- Locks a wrist strap by passing through one of its holes.
- Measured from the axis of the buckle's bar, which is 1.5 mm thick and is pushed in after this piece is in place.
- It turns in a slot in the strap's knuckle, 2.2 mm wide and 7 mm long.
- The hole it enters is 4 mm across the strap and 2.3 mm along it, in a web 1.3 mm thick.
- Its free end rests on the frame's front bar, which lies 12.7 to 13.6 mm away, with its outer face 2.0 mm outside the axis.
- A 50 N pull must not open it or free it from the bar.
- Salt water and sweat; 100,000 a year.

This is a narrow blank of 0.91 mm stainless 316, curled at one end and cranked in the middle, then tumbled so that it doesn't cut the strap. At 2.0 mm wide it has 0.1 mm on each side in the slot.

The curl has an inner radius of 0.91 mm, one thickness, which leaves 0.16 mm round the bar. It runs through 255° and ends in a 1 mm leg that closes the mouth to about 0.2 mm, so the bar can't slip out.

From the curl the tongue slopes out at 35° through the strap, then bends to lie flat on the front bar. It ends 14 mm from the axis, 0.4 mm past that bar, with rounded corners.

In direct pull, 50 / (2.0 × 0.91) gives 27 MPa. The curl is bent harder, as the bar pulls 1.37 mm from the middle of its wall: 50 × 1.37 = 68 N·mm, over 2.0 × 0.91² / 6 = 0.276 mm³, would give about 250 MPa in a straight strip. So tight a curve raises that 1.29 times at the inner skin, to about 320 MPa, or 345 MPa with the direct pull. Annealed 316 yields from about 205 MPa, so the curl's skin gives a little, but folding it open takes 2.0 × 0.91² / 4 × 205 = 85 N·mm. Bending at the crank comes on top; crank and curl are both to be tested at 50 N.

The model, in FreeCAD:

```python
"""Tongue."""

from math import cos, radians, sin
import FreeCAD as App
import Part
from FreeCAD import Vector

EYE_R = 2
TONGUE_W, TONGUE_T, TONGUE_L, TONGUE_LEAN, TONGUE_BEND, TONGUE_TIP = 2, 0.91, 14, 35, 1.5, 0.6
CURL_R, CURL, CURL_LEG = 0.91, 255, 1

CURL_END = 180 + TONGUE_LEAN
CURL_START = CURL_END - CURL
CURL_MID = CURL_END - CURL / 2

# centre of the bend between the slope and the flat end
BEND_Y = EYE_R - TONGUE_BEND
BEND_Z = -(CURL_R + TONGUE_T + TONGUE_BEND + BEND_Y * cos(radians(TONGUE_LEAN))) / sin(radians(TONGUE_LEAN))


def curl(r, angle):
    """A point on the curl."""
    return Vector(0, r * cos(radians(angle)), r * sin(radians(angle)))


def leg(r):
    """The free end of the curl's straight leg."""
    return curl(r, CURL_START) - curl(CURL_LEG, CURL_START + 90)


def bend(r, angle):
    """A point on the bend."""
    return Vector(0, BEND_Y, BEND_Z) + curl(r, angle)


def line(a, b):
    return Part.LineSegment(a, b).toShape()


def arc(a, b, c):
    return Part.Arc(a, b, c).toShape()


curl_outer = CURL_R + TONGUE_T
bend_outer = TONGUE_BEND + TONGUE_T
end_under = Vector(0, EYE_R, -TONGUE_L)
end_upper = Vector(0, EYE_R + TONGUE_T, -TONGUE_L)

profile = Part.Wire([
    # under side: leg, curl, slope, bend and flat end
    line(leg(curl_outer), curl(curl_outer, CURL_START)),
    arc(curl(curl_outer, CURL_START), curl(curl_outer, CURL_MID), curl(curl_outer, CURL_END)),
    line(curl(curl_outer, CURL_END), bend(TONGUE_BEND, TONGUE_LEAN)),
    arc(bend(TONGUE_BEND, TONGUE_LEAN), bend(TONGUE_BEND, TONGUE_LEAN / 2), bend(TONGUE_BEND, 0)),
    line(bend(TONGUE_BEND, 0), end_under),
    # and back along the upper side
    line(end_under, end_upper),
    line(end_upper, bend(bend_outer, 0)),
    arc(bend(bend_outer, 0), bend(bend_outer, TONGUE_LEAN / 2), bend(bend_outer, TONGUE_LEAN)),
    line(bend(bend_outer, TONGUE_LEAN), curl(CURL_R, CURL_END)),
    arc(curl(CURL_R, CURL_END), curl(CURL_R, CURL_MID), curl(CURL_R, CURL_START)),
    line(curl(CURL_R, CURL_START), leg(CURL_R)),
    line(leg(CURL_R), leg(curl_outer)),
])
profile.translate(Vector(-TONGUE_W / 2, 0, 0))
tongue = Part.Face(profile).extrude(Vector(TONGUE_W, 0, 0))

# the two corners of the flat end
tip_edges = [
    e for e in tongue.Edges
    if abs(e.CenterOfMass.z + TONGUE_L) < 1e-4 and abs(abs(e.CenterOfMass.x) - TONGUE_W / 2) < 1e-4
]
result = tongue.makeFillet(TONGUE_TIP, tip_edges)
Part.show(result)
```
